Where the tilt shaft of a camera head leaves its round stainless column, 112 mm outside and 92.4 mm inside, a bearing sleeve must sit firmly in the wall on each side, and this part gives it a seat. Measured from the column's axis, the sleeve's 56 mm flange lands at 62 mm and its 36 mm spigot passes inward, with an O-ring groove that ends at 55.1 mm; four M4 screws, 11.5 mm above and below the shaft's axis and 19.9 mm to either side, reach 8 mm in. The head must hold an explosion of 16 bar, which takes at least 13 mm of unbroken fit inside the O-ring, both seats must be in line, nothing may come within 25 mm of the column's axis, and 240 are needed a year.

The column's wall is under 10 mm thick and curved, so it offers neither the length of fit nor a flat seat. A thick ring welded through it gives both. It runs from 38 to 62 mm, so 17 mm of bore lie inside the O-ring, and it stands 6 mm proud of the column, which leaves a flat face for the flange and room for the weld round it.

It is 304, like steel to weld to the column, and is turned from bar with stock on face and bore. Welding pulls it out of true, so both rings are faced, bored in line and tapped in the finished column.

At 56 mm outside, 3 mm of metal or so stays on either side of each screw. The threads are blind, 10 mm deep in a 24 mm ring, so no hole opens the case. At 16 bar the sleeve pushes out with 1.6 kN, or 0.4 kN a screw.

The part in OpenSCAD (millimetres):

```openscad
// Column boss. Welded into the column, then faced, bored and tapped in line with its fellow; its z is the tilt axis, outward from the column's axis, and its x points down.

$fn = 96;

SIDES = [1, -1];
ENDS = [-1, 1];
PITCH = 0.7;  // M4
LEAD_IN = 0.5;
SLEEVE_D = 56;
SLEEVE_FOOT = 62;
SLEEVE_SPIGOT = 36;
SLEEVE_PCD = 46;
COLUMN_BOSS_X = 38;
eps = 0.01;

function corners(x, y) = [for (j = ENDS, i = SIDES) [i * x, j * y]];

SLEEVE_SCREWS = corners(SLEEVE_PCD / 2 * sin(30), SLEEVE_PCD / 2 * cos(30));

// The diameter to which a thread's hole is drilled or bored.
function core(d, pitch) = d - pitch;

// Tapped to that depth and drilled two pitches further, to the drill's point.
module blind_threads(places, d, depth, pitch) {
    floor_z = -depth - 2 * pitch;
    drill = core(d, pitch);
    for (place = places)
        translate(place)
            rotate_extrude()
                polygon([
                    [0, eps],
                    [d / 2, eps],
                    [d / 2, -depth],
                    [drill / 2, -depth],
                    [drill / 2, floor_z],
                    [0, floor_z - 0.18 * drill]
                ]);
}

module boss(chamfer = 1) {
    difference() {
        rotate_extrude()
            polygon([
                [SLEEVE_SPIGOT / 2, COLUMN_BOSS_X],
                [SLEEVE_D / 2 - LEAD_IN, COLUMN_BOSS_X],
                [SLEEVE_D / 2, COLUMN_BOSS_X + LEAD_IN],
                [SLEEVE_D / 2, SLEEVE_FOOT],
                [SLEEVE_SPIGOT / 2 + chamfer, SLEEVE_FOOT],
                [SLEEVE_SPIGOT / 2, SLEEVE_FOOT - chamfer]
            ]);
        translate([0, 0, SLEEVE_FOOT])
            blind_threads(SLEEVE_SCREWS, 4, 10, PITCH);
    }
}

boss();
```
